A removable bar holds down the hatch cover of a drum. The user pushes it lengthwise through two brackets, and screws in it then press on the cover.

Given, with lengths from the hatch's middle:
- Brackets: 55 mm square inside, from 165 to 255 mm on either side. The bar pushes up against their roofs.
- Between the roofs' level and the loose cover there are 46 mm.
- A steel block, 40 mm square and 440 mm long, is fixed inside the bar and carries the threads for two M16 screws at 50 mm either side. The screws enter from above.
- The screws push up with 12 kN together in use, 25 kN at worst.
- The user must be able to grip the bar's end.
- Slurry and grit get on it.

Yearly number: 200.

The bar has to wrap the threaded block, slide in a 55 mm square and pass a 46 mm gap. A cold-formed channel, 50 x 40 x 3 mm in S355, does so with its web up. The block lies against the web between the flanges, with 2 mm free on each side for welding, and the two together are 43 mm high. In the brackets the bar has 2.5 mm of play on each side.

It is 530 mm long, so 10 mm stand out of each bracket for the hand.

Two 17.5 mm holes in the web let the M16 screws through to the block's threads. At the holes, bar and block together have a section modulus of about 8,900 mm³. At worst, 12.5 kN x 115 mm gives 162 MPa, under half of the yield stress.

The channel is sawn square, drilled, welded to the block and painted. The paint will scuff where the bar slides.

CAD program (FreeCAD, mm):

```python
"""Clamp bar. z starts at one end, so the hatch's middle is at z = 265; up is -y."""

import FreeCAD as App
import Part
from FreeCAD import Vector

BAR, BAR_L = (50, 40, 3), 530  # cold-formed channel EN 10162, without its inside radii of 3
SCREW_SPAN = 100
SCREW_HOLE = 17.5
SIDES = (-1, 1)

w, h, t = BAR

# Channel along z with its back on y = 0
channel = Part.makeBox(w, h, BAR_L, Vector(-w / 2, 0, 0)).cut(
    Part.makeBox(w - 2 * t, h, BAR_L, Vector(-w / 2 + t, t, 0))
)
holes = [
    Part.makeCylinder(
        SCREW_HOLE / 2, h, Vector(0, 0, (BAR_L + s * SCREW_SPAN) / 2), Vector(0, 1, 0)
    )
    for s in SIDES
]
result = channel.cut(holes).removeSplitter()
Part.show(result)
```
